The left side frame of a small tracked vehicle has one straight member that holds five wheel axles in a row. x runs forward from the middle axle; all axles lie at the member's mid height.

- Four fixed axles at x = 154, 77, 0 and -77. Each has a 10 mm hexagon seated on the outer face and an M4 stud passing inward. A 7 mm sleeve round the stud takes the nut's clamping force to the outer wall.
- The rear axle's M4 stud slides from x = -164 to -150 in a guided block and is clamped from both sides. The block is 17.8 mm square, with a groove above and below to pass a tube's inner weld seam.
- At x = 169 a 20 mm square steel tube is welded on, rising forward at 36.4°.
- Steel saddles are welded on top at x = 94 and x = -66.
- Loads, 35 mm outboard: 75 N up on one wheel, 144 N forward on the rear one.
- An end cap and screw head need 7 mm behind the member; the track passes at x = -185.
- Damp; 50 a year.

A square tube, 20 mm with a 1 mm wall, matches the arm it meets, gives the axles' hexagons a flat seat and houses the sliding block, provided that its weld seam is laid in the top or bottom wall: in a side wall the seam would jam the block, which has only 18 - 17.8 = 0.2 mm of play between the side walls. The model doesn't draw the seam, but its heading says where it must lie. With 75 N on the rear wheel, 98 mm behind the saddle, it sees 75 x 98 / 430 = 17 MPa, and the forward pull adds 144 x 35 / 330 = 15 MPa across the axle holes, so S235 is ample. But a bare 1 mm wall would rust in the damp, so after welding the tube is painted outside, with the holes, the slots and the seats of the hexagons and rear nut masked. The open rear end is plugged too, since 0.1 mm of paint on each side wall would take up all of the block's 0.2 mm. The inside and the masked spots are oiled before the axles go in. Oil creeps off, so the inside and the bare steel round the slots are oiled again once a year, with the track off and the rear axle, end cap and block out. The paint also covers the arm and the saddles, whose designers are asked to name the bores and threads to mask.

The two side walls are drilled differently. The outer wall has 4.2 mm holes for the studs; the inner wall has 7.1 mm holes, so the sleeves pass through and the nuts do not squeeze the tube flat. At the rear both walls have the same slot, 4.2 mm wide with 14 mm of travel, because the block fills the tube there.

The front end is sawn at half the arm's angle, 18.2°, so the two cut faces match. The rear end is square at x = -170. That leaves 3.9 mm of wall behind the slot, and 8 mm between screw head and track.

The model, in FreeCAD:

```python
"""Left beam.

The tube's weld seam lies in the top or bottom wall. After welding, the beam is painted outside and oiled inside.
"""

import math
import FreeCAD as App
import Part
from FreeCAD import Vector

AXLE_Z, WHEEL_PITCH = 45, 77
TENSION_TRAVEL, TAKE_UP, DRAWN_BACK = 14, 8, 2  # the rear axle's slot, what is left of it behind the axle, and the axle's setting
AXLE_XS = [2 * WHEEL_PITCH, WHEEL_PITCH, 0, -WHEEL_PITCH, -2 * WHEEL_PITCH - DRAWN_BACK]
DRIVE_X, DRIVE_Z = 230, 90  # where the input axis meets the sprocket axis
LEFT = 1
TUBE_WALL, TUBE_R = 1, 2
BEAM = 20
BEAM_REAR = -170
KNEE_X = 169
ARM_SLOPE = math.degrees(math.atan2(DRIVE_Z - AXLE_Z, DRIVE_X - KNEE_X))
STUD_HOLE, SLEEVE_HOLE = 4.2, 7.1  # outer and inner wall of the beam


def rounded_bar(size, radius, x, length):
    bar = Part.makeBox(length, size, size, Vector(x, -size / 2, -size / 2))
    return bar.makeFillet(radius, [e for e in bar.Edges if e.BoundBox.XLength > length / 2])


def tube(size, x, length):
    outer = rounded_bar(size, TUBE_R, x, length)
    inner = rounded_bar(size - 2 * TUBE_WALL, TUBE_R - TUBE_WALL, x, length)
    return outer.cut(inner)


def slot(x, travel, width, depth):
    x1, x2, r = x - travel / 2, x + travel / 2, width / 2
    wire = Part.Wire([
        Part.LineSegment(Vector(x1, 0, -r), Vector(x2, 0, -r)).toShape(),
        Part.Arc(Vector(x2, 0, -r), Vector(x2 + r, 0, 0), Vector(x2, 0, r)).toShape(),
        Part.LineSegment(Vector(x2, 0, r), Vector(x1, 0, r)).toShape(),
        Part.Arc(Vector(x1, 0, r), Vector(x1 - r, 0, 0), Vector(x1, 0, -r)).toShape(),
    ])
    return Part.Face(wire).extrude(Vector(0, depth, 0))


TENSION_SLOT_X = AXLE_XS[-1] + TENSION_TRAVEL / 2 - TAKE_UP
side = LEFT

beam = tube(BEAM, BEAM_REAR, KNEE_X - BEAM_REAR + BEAM)
mitre = Part.makeBox(2 * BEAM, 2 * BEAM, 2 * BEAM, Vector(0, -BEAM, -BEAM))
mitre.rotate(Vector(0, 0, 0), Vector(0, 1, 0), -ARM_SLOPE / 2)
mitre.translate(Vector(KNEE_X, 0, 0))
beam = beam.cut(mitre)

for way, hole in ((side, STUD_HOLE), (-side, SLEEVE_HOLE)):
    for x in AXLE_XS[:-1]:
        beam = beam.cut(Part.makeCylinder(hole / 2, BEAM, Vector(x, 0, 0), Vector(0, way, 0)))
    beam = beam.cut(slot(TENSION_SLOT_X, TENSION_TRAVEL, STUD_HOLE, way * BEAM))

result = beam
Part.show(result)
```
